Six rubber buttons on a robot's frame each free one brake, which lets that joint drop. This part must keep a leaning hand or a passing tool from pressing them, yet let a fingertip do so on purpose. The buttons are 10 mm across, in a row at 20 mm pitch, and stand 2 mm above a rubber mat of 140 × 30 mm, which the part also holds down. The panel beneath has M3 threads on the row's line, 64 mm to each side of its middle. To the right, a plug's head begins 75 mm from the middle. The yearly need is 1,500.

A flat plate that is thicker than the buttons are high keeps flat things off them, but not yet a knuckle or a tool's tip. At 3 mm its face lies 1 mm above the caps, so a flat object rests on steel and can't reach them.

Each button has a hole of 16 mm. A fingertip enters it and presses the cap, with 3 mm of play all round the cap. At 20 mm pitch, webs of 4 mm remain between the holes, enough for S235 that carries only a leaning hand.

Open holes alone would miss the main need. A knuckle of 12 mm radius sinks 12 − √(12² − 8²) = 3.1 mm into a hole and so would press the cap down by 2 mm, and a tool narrower than 16 mm would go straight in. So a steel flap, hinged above the holes and sprung shut, lies on the plate and covers all six; it is lifted to press a button. At 1.5 mm thick it bridges the holes stiffly: under 200 N at the middle of a hole, a strip of it 16 mm wide bends by 200 × 16³ / (48 × 210,000 × 4.5) = 0.02 mm, and the caps lie 1 mm down.

The flap is a piece of its own, asked of the panel's designer. It is 120 mm long, to fit between the heads of the plate's screws, and reaches 34 mm down from its hinge pin, which lies 15 mm above the buttons' row. Its lower edge thus stands 4 mm beyond the plate's, where a finger lifts it. The hinge's fixed leaf, also 1.5 mm thick, reaches 12 mm up from the pin. For this leaf the plate has a strip of 12 mm above the mat, with three M3 threads at 40 mm pitch, 22 mm above the row. Screws M3 × 5 end 0.5 mm behind the plate, in the 2 mm that the mat keeps it off the panel. The plate must not go into use without its flap.

With that strip the plate is 140 × 42 mm with 5 mm corners. It covers the whole mat, and so presses its edges down under two M3 screws in 3.4 mm holes. Its end stays 5 mm clear of the plug. It is laser cut, tapped, and painted with its threads plugged.

CAD program (build123d, mm):

```python
"""Button guard."""

from dataclasses import dataclass
from math import radians, sin, tan
from build123d import *

UP = Vector(0, 0, 1)
REAR = Vector(1, 0, 0)
FAR = Vector(0, 1, 0)
ORIGIN = Vector(0, 0, 0)
STOCK = 3  # machining allowance on castings
LEAD_IN = 0.8


def on(way, point=ORIGIN, turn=0):
    """The place at a point whose z points that way."""
    across = FAR if abs(way.X) > 0.99 else REAR - way * way.X
    return Location(Plane(Vector(point), x_dir=across, z_dir=way)) * Rot(0, 0, turn)


@dataclass
class Holes:
    """Holes that open toward `way`. sink: diameter and height of a spot face or counterbore above the points."""

    name: str
    way: Vector
    points: list
    d: float
    depth: float
    kind: str = "drill"
    through: bool = True
    sink: tuple = None
    pitch: float = 0

    def places(self, lift=0):
        return [on(self.way, Vector(p) + self.way * lift) for p in self.points]

    @property
    def drill(self):
        return self.d - self.pitch - 0.3 * (self.kind == "ream")

    @property
    def run_out(self):
        """How much deeper than its tap or reamer a blind hole is drilled."""
        return 2 if self.kind == "ream" else 2 * self.pitch

    def voids(self):
        steps = [(self.d, -self.depth, self.depth)]
        if self.run_out and not self.through:
            steps.append((self.drill, -self.depth - self.run_out, self.run_out))
        if self.sink:
            steps.append((self.sink[0], 0, self.sink[1]))
        return [at * Pos(0, 0, z) * Solid.make_cylinder(d / 2, h) for at in self.places() for d, z, h in steps]

    def threads(self):
        return [thread(False, self.d, self.pitch, Vector(p), Vector(p) - self.way * self.depth) for p in self.points]


def thread(male, d, pitch, start, end):
    return {"male": male, "d": d, "pitch": pitch, "from": list(start), "to": list(end)}


@dataclass
class Seat:
    """A round recess or facing: its floor's middle, diameter and height. hole: what is open before it is cut."""

    name: str
    way: Vector
    floor: tuple
    d: float
    height: float
    hole: float = 0
    fit: bool = False
    lead_in: float = LEAD_IN

    def voids(self):
        r, h = self.d / 2, self.height
        mouth = [(r, h - self.lead_in), (r + self.lead_in, h)] if self.fit else [(r, h)]
        return [spun(self.way, self.floor, [(0, 0), (r, 0), *mouth, (0, h)])]


@dataclass
class Flat:
    """A milled flat or keyseat: its floor's middle, length, width, height and corner radius."""

    name: str
    way: Vector
    floor: tuple
    length: float
    width: float
    height: float = STOCK + 1
    corner: float = 31.5

    def voids(self):
        with BuildPart() as void:
            with BuildSketch(Plane(on(self.way, self.floor))):
                short, long = sorted((self.length, self.width))
                if short > 2 * self.corner:
                    RectangleRounded(self.length, self.width, self.corner)
                else:
                    SlotOverall(long, short, rotation=90 * (self.width > self.length))
            extrude(amount=self.height)
        return [void.part]


@dataclass
class Sheet:
    """A flat cut piece on z = 0: corners (x, y, radius), holes (x, y, diameter), windows (x, y, length, width, radius)."""

    thickness: float
    corners: list
    holes: list = ()
    windows: list = ()
    threads: list = ()  # x, y, size
    openings: list = ()  # corners of each


def oblong(x0, x1, y0, y1, radius):
    return [(x0, y0, radius), (x1, y0, radius), (x1, y1, radius), (x0, y1, radius)]


BUTTON_PITCH, BUTTON_ROW = 20, -6
BUTTONS = [((k - 2.5) * BUTTON_PITCH, BUTTON_ROW) for k in range(6)]
GUARD_SCREWS = (-64, 64)
HINGE_STRIP, HINGE_SCREWS, HINGE_SCREW_Y = 12, (-40, 0, 40), 22  # above the mat, for the sprung flap that covers the buttons' holes
BUTTON_GUARD = Sheet(
    3, oblong(-70, 70, -15, 15 + HINGE_STRIP, 5), [*[(x, 0, 3.4) for x in GUARD_SCREWS], *[(x, 0, 16) for x, _ in BUTTONS]],  # each cap lies 1 under its face
    threads=[(x, HINGE_SCREW_Y, 3) for x in HINGE_SCREWS],
)


def rounded(corners):
    """A face on XY through corners (x, y) or (x, y, radius)."""
    points, runs = [Vector(c[0], c[1]) for c in corners], []
    for k, corner in enumerate(corners):
        here, radius = points[k], corner[2] if len(corner) > 2 else 0
        back, ahead = (points[k - 1] - here).normalized(), (points[(k + 1) % len(points)] - here).normalized()
        if radius:
            half = radians(back.get_angle(ahead)) / 2
            crown = here + (back + ahead).normalized() * (radius / sin(half) - radius)
            runs.append([here + back * (radius / tan(half)), crown, here + ahead * (radius / tan(half))])
        else:
            runs.append([here])
    edges = []
    for run, following in zip(runs, runs[1:] + runs[:1]):
        if len(run) == 3:
            edges.append(Edge.make_three_point_arc(*run))
        if (following[0] - run[-1]).length > 1e-6:
            edges.append(Edge.make_line(run[-1], following[0]))
    return Face(Wire(edges))


def spun(way, point, corners):
    """Corners (radius, height, blend) revolved about the way through a point."""
    return on(way, point, 17) * Solid.revolve(Plane.XZ * rounded(corners), 360, Axis.Z)


def cut(*shapes):
    add(list(shapes), mode=Mode.SUBTRACT)


def machined(blank, cuts):
    """A blank less its seats, flats and holes."""
    with BuildPart() as piece:
        add(blank)
        for kind in (Flat, Seat, Holes):
            if voids := [void for feature in cuts if isinstance(feature, kind) for void in feature.voids()]:
                cut(*voids)
    return piece.part


shape = BUTTON_GUARD
cuts = ()

with BuildPart() as piece:
    with BuildSketch():
        add(rounded(shape.corners))
        for x, y, d in [*shape.holes, *shape.threads]:
            with Locations((x, y)):
                Circle(d / 2, mode=Mode.SUBTRACT)
        for x, y, length, width, radius in shape.windows:
            with Locations((x, y)):
                RectangleRounded(length, width, radius, mode=Mode.SUBTRACT)
        for corners in shape.openings:
            add(rounded(corners), mode=Mode.SUBTRACT)
    extrude(amount=shape.thickness, dir=UP)

result = machined(piece.part, cuts)
```
